- Floor of an eight-armed drone's hub. Datum: its centre, x right, y aft, mm.
- Eight arm brackets stand on it at 22.5°, 67.5° and so on. Each has two pillars at radius 132, 10 either side, with 7 mm shoulders and 4.9 mm necks 1.8 long, tapped M3.
- Folded arms hang from radius 152 outward.
- Two bars below: M3 threads at x ±88 and ±115, y ±36.
- Circuit board: M3 screws at x ±28, y ±28. Four 6.6 mm battery leads rise to it at x ±5.5, y ±17.
- Grommets for a 2 mm panel: 25 mm holes at (±62, 80), 16 mm at (±60, −58).
- Hanging box: M3-size screws at (80, −102) and (100, −102).
- Flat leads are tied below at (44, −80) and (42, 58), running fore and aft, and at (100, −76), (−20, 58) and (−90, 58), running across.
- Loads: 190 N in plane per bracket; 550 N per landing leg.
- 10 a year.

Nearly everything here is a hole in a flat sheet, so I rout it from G10. The laminate is strong in plane and does not conduct, which matters with battery leads passing through.

The grommets want 2 mm. That also leaves 0.2 mm beyond the pillar necks, so the screws clamp the plate on the shoulders. The necks stand in 5 mm holes and bear with 190 / (2 × 4.9 × 1.8) = 11 MPa.

The outline is an octagon with a flat toward each arm at 142 mm. This leaves 10 mm from the necks' centres to the edge and 10 mm to a folded arm. Corners are rounded to 25 mm.

A 60 mm hole in the middle lets all four battery leads rise to the board. Four windows between arms, from radius 73 to 115, take out material between the bracket seats. Each lead tie gets a pair of 4 mm holes, 8 mm apart across the lead.

The model, in build123d:

```python
"""Lower plate."""

import math
from build123d import *

ARMS = 8
FIRST_ARM = -112.5
PLATE_T = 2
PLATE_FLAT, PLATE_CORNER = 142, 25  # octagon with a flat toward each arm
WINDOW_IN, WINDOW_OUT, WINDOW_R, WINDOW_HALF = 80, 108, 7, 13  # between the arms
WELL_D = 60  # for the battery leads, under the distribution board
LEAD_WAY = (62, 80)
WAY_D = 25
SIDE_WAY = (60, -58)
SIDE_WAY_D = 16
TIE_HOLE = 4
TIE_PITCH = 8
TWIN_TIES, SINGLE_TIES = [(44, -80, 90), (42, 58, 90), (100, -76, 0)], [(-20, 58, 180), (-90, 58, 180)]  # under the lower plate, and the way that the leads run
M3_CLEAR = 3.4
HINGE_R = 160
PILLAR_X = -28
PILLAR_Y = 10
NECK_HOLE = 5
FRAME_HALF = 40
BAR_W = 8
BAR_UP_XS = (-115, -88, 88, 115)
BAR_YS = (BAR_W / 2 - FRAME_HALF, FRAME_HALF - BAR_W / 2)
STACK_XY = 28
BOX_D = 24
BOX_AT = (104, -90, 374)
BOX_HANGERS = (-24, -4)


def turned(x, y, angle):
    c, s = math.cos(math.radians(angle)), math.sin(math.radians(angle))
    return x * c - y * s, x * s + y * c


def polar(r, angle, centre=(0, 0)):
    x, y = turned(r, 0, angle)
    return centre[0] + x, centre[1] + y


def outline(*corners):
    """The face inside a taut band round circles (x, y, r), counter-clockwise; r = 0 is a corner, a negative r a hollow."""
    pairs = list(zip(corners, corners[1:] + corners[:1]))
    normals = [math.degrees(math.atan2(b[1] - a[1], b[0] - a[0]) - math.acos((a[2] - b[2]) / math.dist(a[:2], b[:2]))) for a, b in pairs]
    with BuildSketch() as sketch:
        with BuildLine():
            for k, (a, b) in enumerate(pairs):
                arrive, leave = normals[k - 1], normals[k]
                if a[2]:
                    sweep = (leave - arrive) % 360 if a[2] > 0 else -((arrive - leave) % 360)
                    ThreePointArc(*[polar(a[2], arrive + sweep * f, a) for f in (0, 0.5, 1)])
                Line(polar(a[2], leave, a), polar(b[2], leave, b))
        make_face()
    return sketch.sketch


HANGER_SPOTS = [(BOX_AT[0] + x, BOX_AT[1] - BOX_D / 2) for x in BOX_HANGERS]


def hub_blank():
    """The octagon and the pillars' holes."""
    with BuildSketch() as blank:
        RegularPolygon(PLATE_FLAT, ARMS, major_radius=False)
        fillet(blank.vertices(), PLATE_CORNER)
        with PolarLocations(HINGE_R + PILLAR_X, ARMS, FIRST_ARM):
            with Locations((0, -PILLAR_Y), (0, PILLAR_Y)):
                Circle(NECK_HOLE / 2, mode=Mode.SUBTRACT)
    return blank.sketch


def hub_window():
    return outline((WINDOW_IN, -WINDOW_HALF / 2, WINDOW_R), (WINDOW_OUT, -WINDOW_HALF, WINDOW_R), (WINDOW_OUT, WINDOW_HALF, WINDOW_R), (WINDOW_IN, WINDOW_HALF / 2, WINDOW_R))


with BuildPart() as plate:
    with BuildSketch():
        add(hub_blank())
        with Locations(*[Rot(0, 0, a) for a in (0, 90, 180, 270)]):
            add(hub_window(), mode=Mode.SUBTRACT)
        Circle(WELL_D / 2, mode=Mode.SUBTRACT)
        with Locations(LEAD_WAY, (-LEAD_WAY[0], LEAD_WAY[1])):
            Circle(WAY_D / 2, mode=Mode.SUBTRACT)
        with Locations(SIDE_WAY, (-SIDE_WAY[0], SIDE_WAY[1])):
            Circle(SIDE_WAY_D / 2, mode=Mode.SUBTRACT)
        with Locations(*[Location((x, y), a) for x, y, a in TWIN_TIES + SINGLE_TIES]):
            with GridLocations(0, TIE_PITCH, 1, 2):
                Circle(TIE_HOLE / 2, mode=Mode.SUBTRACT)
        with GridLocations(2 * STACK_XY, 2 * STACK_XY, 2, 2):
            Circle(M3_CLEAR / 2, mode=Mode.SUBTRACT)
        with Locations(*[(x, y) for x in BAR_UP_XS for y in BAR_YS], *HANGER_SPOTS):
            Circle(M3_CLEAR / 2, mode=Mode.SUBTRACT)
    extrude(amount=PLATE_T)

result = plate.part
```
